- A wafer reader's camera is aimed with a lever ring and locked by two M3 countersunk screws. This part lies under their heads and passes their pull to the ring.
- Datum: centre of the recess in the ring's top. The recess is 56.4 mm across and 4 mm deep, and nothing may stand above it.
- The ring has twenty plain 3.4 mm holes on a 43 mm circle, so that the lever can be refitted in 18° steps. The screws use any two opposite holes.
- Screw heads: 6 mm, 90°. Each screw pulls with 250 N when locked and is slackened by half a turn for aiming.
- 15 to 35 °C, cleanroom air, isopropanol wipes.
- Yearly need: 60.

A separate cap lets the ring keep plain holes. They are 6.7 mm apart, so 6 mm countersinks in all twenty would leave only 0.7 mm between them. The cap needs just two, opposite each other, and turns with the screws to any position of the lever.

It is a disc turned from acetal bar and drilled in a jig. Acetal takes up little moisture, so the 0.2 mm gap round the 56 mm disc stays open. At 3.5 mm thick, its top lies 0.5 mm below the ring's.

The countersinks are 1.3 mm deep and leave 2.2 mm of material below. Each head bears on 0.785 x (6² - 3.4²) = 19 mm², so 250 N presses with 13 MPa, which acetal carries. The other eighteen holes repeat the ring's circle at 3.4 mm. The upper rim has a 1 mm chamfer.

CAD program (build123d, mm):

```python
"""Swivel cap."""

from math import cos, radians, sin
from build123d import *

CAP_D = 56
CAP_T = 3.5
INDEX_R = 21.5
INDEX_HOLES = 20
INDEX_START = 137
SOCKET_HEAD = {3: 6, 4: 8}  # DIN 7991 countersunk heads
CLEAR = {2: 2.4, 2.5: 2.9, 3: 3.4, 4: 4.5, 6: 6.6}
UP = (Align.CENTER, Align.CENTER, Align.MIN)
CUT = Mode.SUBTRACT


def polar(radius, angle):
    return radius * cos(radians(angle)), radius * sin(radians(angle))


def holes(places, way, d, depth, sink=0, pointed=False):
    """Cuts holes from the places along a direction, countersunk at 90 degrees to the diameter sink; a pointed one ends in the drill's cone."""
    with Locations(*[Plane(place, z_dir=way) for place in places]):
        Cylinder(d / 2, depth, align=UP, mode=CUT)
        if sink:
            Cone(sink / 2, d / 2, (sink - d) / 2, align=UP, mode=CUT)
        if pointed:
            with Locations((0, 0, depth)):
                Cone(d / 2, 0, 0.3 * d, align=UP, mode=CUT)


def on_z(points, z):
    return [(x, y, z) for x, y in points]


Z = Vector(0, 0, 1)
INDEX = [polar(INDEX_R, INDEX_START + 360 * k / INDEX_HOLES) for k in range(INDEX_HOLES)]
SWIVEL_SCREWS = INDEX[::INDEX_HOLES // 2]

with BuildPart() as cap:
    Cylinder(CAP_D / 2, CAP_T, align=UP)
    chamfer(cap.edges().sort_by(Axis.Z)[-1], 1)
    holes(on_z(INDEX, CAP_T), -Z, CLEAR[3], CAP_T)
    holes(on_z(SWIVEL_SCREWS, CAP_T), -Z, CLEAR[3], CAP_T, SOCKET_HEAD[3])

result = cap.part
```
